An air cylinder closes each jaw of our bag gripper, and its tail needs a pivot on the deck. That pivot is your part.

It stands on a rib 32 mm wide whose top is 16 above the deck. The pivot axis is 60.2 above the deck, level and square to the rib. The cylinder's fork is 32.4 wide inside, takes a 12 mm ground pin, and its slot ends 17 in front of the axis. As the jaw moves, the cylinder tips from half a degree up to 4 degrees down.

At 0.6 MPa it pushes with 1,870 N and pulls with slightly less, once each way for every bag, 350 bags an hour. Both pivots on a gripper should line up with their jaws without shimming. 240 a year, in dust.

The fork gives the width: 32 mm leaves 0.4 of play. A piece of S235 bright bar, 32 × 25, already has that width, so apart from its foot it only needs sawing to length. It is welded to the rib, and the 12 mm hole is drilled and reamed afterwards in a jig, so weld distortion doesn't move the pivot.

The load is level and acts 44 mm above the rib. At the foot that makes 1,870 × 44.2 = 82,700 N mm on 32 × 25² / 6 = 3,333 mm³, or 25 MPa. The pull reverses it, so the stress swings by almost 50 MPa with every bag. A weld through the whole section takes that for some five million bags. Fillets stand only about half the stress, and they fit only at the front and back, because the lug is as wide as the rib.

A square foot would allow only fillets. So both 32 mm edges of the foot are bevelled, 12 deep at 45 degrees. That leaves a land of 1 mm across the middle, thin enough for the weld to go right through. A 6 mm fillet is left along the rib at the front and back, because a sharp corner there would soon crack. Above it the weld is dressed flush with the lug, because the tipped cylinder comes within about 2 mm of the lug, 7.6 above the rib.

Being 25 long, the lug stays 4.5 from the end of the fork's slot when level and still clears it when the cylinder tips by 4 degrees. It ends 75 above the deck, with almost 9 mm of steel over the hole.

CAD program (build123d, mm):

```python
"""Cylinder lug."""

import math
from collections import namedtuple
from build123d import *

ADD, CUT = Mode.ADD, Mode.SUBTRACT
DOWN = (0, 0, -1)
BACK = (0, 1, 0)
Drilling = namedtuple("Drilling", "at along d depth through tap pitch thread ream bore", defaults=(True, 0, 0, 0, False, None))


def sin(angle):
    return math.sin(math.radians(angle))


def cos(angle):
    return math.cos(math.radians(angle))


def polar(radius, angle):
    return radius * cos(angle), radius * sin(angle)


def both(half, middle=0):
    return middle - half, middle + half


def drilled(points, d, depth, along=DOWN, **more):
    return [Drilling(p, along, d, depth, **more) for p in points]


PIVOT_X = 246
PIVOT_Z = -48
LEVER_L = 112
LEVER_LEAN = 15
LEVER_PIN = polar(LEVER_L, 90 - LEVER_LEAN)
RAM_BODY = 206
RAM_STROKE = 100
RAM_NECK = 37
CLEVIS_L = 27
CLEVIS_PIN = 12
ROD_NUT_H = 8
ROD_EYE_L = 64
ROD_SHOULDER = CLEVIS_L + RAM_BODY + RAM_NECK
RAM_SHORTEST = ROD_SHOULDER + ROD_NUT_H + ROD_EYE_L
RAM_FOOT = Vector(PIVOT_X + LEVER_PIN[0] - RAM_SHORTEST - RAM_STROKE, PIVOT_Z + LEVER_PIN[1])  # the jaw is shut with the rod right out
RAM_LUG_L, RAM_LUG_W, RAM_LUG_H = 25, 32, 75
RAM_LUG_BEVEL = 12  # at 45 degrees, front and back; leaves a 1 mm land for a full-penetration weld
DECK_RIB_T = 16
RAM_LUG_HOLES = drilled([(0, -RAM_LUG_W / 2, RAM_FOOT.Y)], CLEVIS_PIN, RAM_LUG_W, BACK, ream=True)


def block(xs, ys, zs, mode=ADD):
    with Locations(tuple(sum(span) / 2 for span in (xs, ys, zs))):
        Box(*(abs(b - a) for a, b in (xs, ys, zs)), mode=mode)


def drill(holes):
    cutters = []
    for hole in holes:
        steps = [(hole.d, hole.depth), (hole.tap, hole.thread), hole.bore or (0, 0)]
        cutters.append([Solid.make_cylinder(d / 2, depth, Plane(hole.at, z_dir=hole.along)) if d else None for d, depth in steps])
    for stage in reversed(list(zip(*cutters))):
        if any(stage):
            add([cutter for cutter in stage if cutter], mode=CUT)


with BuildPart() as lug:
    block(both(RAM_LUG_L / 2), both(RAM_LUG_W / 2), (DECK_RIB_T, RAM_LUG_H))
    chamfer(lug.edges().filter_by(Axis.Y).group_by(Axis.Z)[0], RAM_LUG_BEVEL)  # the foot's two 32 mm edges
    drill(RAM_LUG_HOLES)

result = lug.part
```
